- Keeps an oil duct open between the paper barrier and the high-voltage winding of a transformer coil, and is the ground on which that winding is wound.
- Inside it: the barrier, 218 x 284 mm outside, with 40 mm corner radii.
- Around it: the winding, 230 x 296 mm inside, with 46 mm corners. It is 1 mm wire, wound under tension.
- The coil is 400 mm high. The winding fills the middle 340 mm, and solid collars fill the rest.
- The winding's first lead, 5 mm over its sleeve, rises from the top of the wire, 50 mm right of the coil's centre on the front face. It sinks about 1.5 mm into the duct.
- Oil at up to 100 °C must rise through the duct from end to end. The coil is dried under vacuum and sees 170 kV impulses.
- 900 a year.

The duct is only 6 mm wide, yet it has to carry a tightly wound coil and still let oil through. I make the mat as one turn of 0.5 mm insulating paper with upright sticks glued across it, and wind it in with the coil. It soaks up oil, and no metal enters the gap.

The paper faces outward, so the first layer of wire has a continuous ground. The sticks fill the other 5.5 mm and run the full 400 mm, so every channel is open at both ends.

On the straight sides the sticks are 8 mm wide at 25 mm pitch, which leaves 17 mm for oil. Wire under tension presses hardest at the corners, so each corner has two sticks. Without them, about 85 mm of paper would hang between the last straight sticks.

A notch 12 mm wide and 30 mm deep in the top edge lets the lead out. It lies midway between two sticks, so it cuts only paper.

The part in CadQuery (millimetres):

```python
"""Outer gap mat."""

import cadquery as cq

COIL_H = 400
HV_H = 340
COIL_FLAT = 138
BARRIER = (34, 6, 204)
HV_IN = (46, 15, 204)
MAT_T, MAT_STICK_W, MAT_PITCH, MAT_END_STICKS, MAT_SIDE_STICKS = 0.5, 8, 25, 6, 8  # duct mats are sticks on paper
START_OUT_X = 2 * MAT_PITCH
START_NOTCH_W = 12

under = BARRIER
over = HV_IN
corner_sticks = 2
window = (START_OUT_X, START_NOTCH_W, HV_H / 2, COIL_H / 2)

inside, radius, flat = under[0] + under[1], over[0], over[2]
length, width = COIL_FLAT + 2 * radius, flat + 2 * radius


def block(corner):
    """A full-height block round the coil flats with rounded corners."""
    return (
        cq.Workplane("XY")
        .box(COIL_FLAT + 2 * corner, flat + 2 * corner, COIL_H)
        .edges("|Z")
        .fillet(corner)
    )


sticks = (
    cq.Workplane("XY")
    .rarray(MAT_PITCH, 1, MAT_END_STICKS, 1)
    .rect(MAT_STICK_W, width)
    .extrude(COIL_H / 2, both=True)
)
sticks = sticks.union(
    cq.Workplane("XY")
    .rarray(1, MAT_PITCH, 1, MAT_SIDE_STICKS)
    .rect(length, MAT_STICK_W)
    .extrude(COIL_H / 2, both=True)
)
for quarter, (a, b) in enumerate(((1, 1), (-1, 1), (-1, -1), (1, -1))):
    sticks = sticks.union(
        cq.Workplane("XY", origin=(a * COIL_FLAT / 2, b * flat / 2, 0))
        .polarArray(radius, 90 * quarter + 45 / corner_sticks, 90 / corner_sticks, corner_sticks, fill=False)
        .rect(radius, MAT_STICK_W)
        .extrude(COIL_H / 2, both=True)
    )

paper = block(radius).cut(block(radius - MAT_T))
gap = block(radius - MAT_T).cut(block(inside))
mat = paper.union(sticks.intersect(gap))

x, wide, low, high = window
mat = mat.cut(
    cq.Workplane("XY", origin=(x, -width / 2, low))
    .box(wide, radius, high - low, centered=(True, True, False))
)

result = mat
```
